A scanner module on a robot has an open-sided metal housing below and a guard cap above the scanner. This part, one on each side, closes the housing and carries the cap. Millimetres: y to the tail, z up.

- Housing side face, 30.5 from the centre: y 16 to 130, z 118 to 191, with open cooling fins ahead of y 27. M3 threads at (36.7,179.5), (32,149), (33,123), (68,121.5), (104,121.5), (112.5,134), (124,185).
- A computer room, y 38 to 106, z 125 to 136, opens at this face and must be sealed.
- Cap: y 28 to 104, z 226 to 240; M3 threads at (35,235), (100,231).
- The scanner turns about y 68 and looks out at z 209.5. It sees 270° and is blind in the 90° toward the tail. Nothing may stand in its view.
- 200 N pushed forward on the cap, shared by both sides.
- Outdoors. 300 a year.

Everything this part touches is flat, so it is one flat plate: 5052-H32, 3 mm, laser cut and anodised. The same piece serves left and right.

The lower part follows the housing behind its fins and covers the computer room, with seven screws round it to press a bead of sealant. From there a single arm rises at the rear and turns forward along the cap, where two more screws hold it.

The scanner's view places the arm. At z 209.5 its front edge is 35 mm behind the scanner's axis, and its outer face is 33.5 mm to the side. That is 44° from straight back, inside the 45° limit.

Where it leaves the housing, at z 192, the arm is about 24 mm wide. Half the push, 100 N, acts 41 mm higher and gives 4.1 N m on 290 mm³, about 14 MPa. The holes are 3.4 mm, and all corners are rounded at 1.5 mm for hands.

CAD program (CadQuery, mm):

```python
"""Side plate, drawn lying flat: x here is the brief's y, y here is the brief's z, and the thickness runs along z."""

import cadquery as cq

M3_CLEAR = 3.4
CASE_Z = 118
SIDE_T = 3
CASE_SCREWS = [(36.7, 179.5), (32, 149), (33, 123), (68, 121.5), (104, 121.5), (112.5, 134), (124, 185)]
CAP_SCREWS = [(35, 235), (100, 231)]
SIDE_OUTLINE = [(27, CASE_Z), (112, CASE_Z), (118, 124), (118, 156), (129, 176), (137, 193), (102, 240), (29, 240), (29, 226), (98, 222),
                (110, 192), (42, 192), (33, 184), (27, 160)]

plate = (
    cq.Workplane("XY")
    .polyline(SIDE_OUTLINE)
    .close()
    .extrude(SIDE_T)
    .edges("|Z")
    .fillet(1.5)
    .faces(">Z")
    .workplane(origin=(0, 0, 0))
    .pushPoints(CASE_SCREWS + CAP_SCREWS)
    .hole(M3_CLEAR)
)

result = plate
```
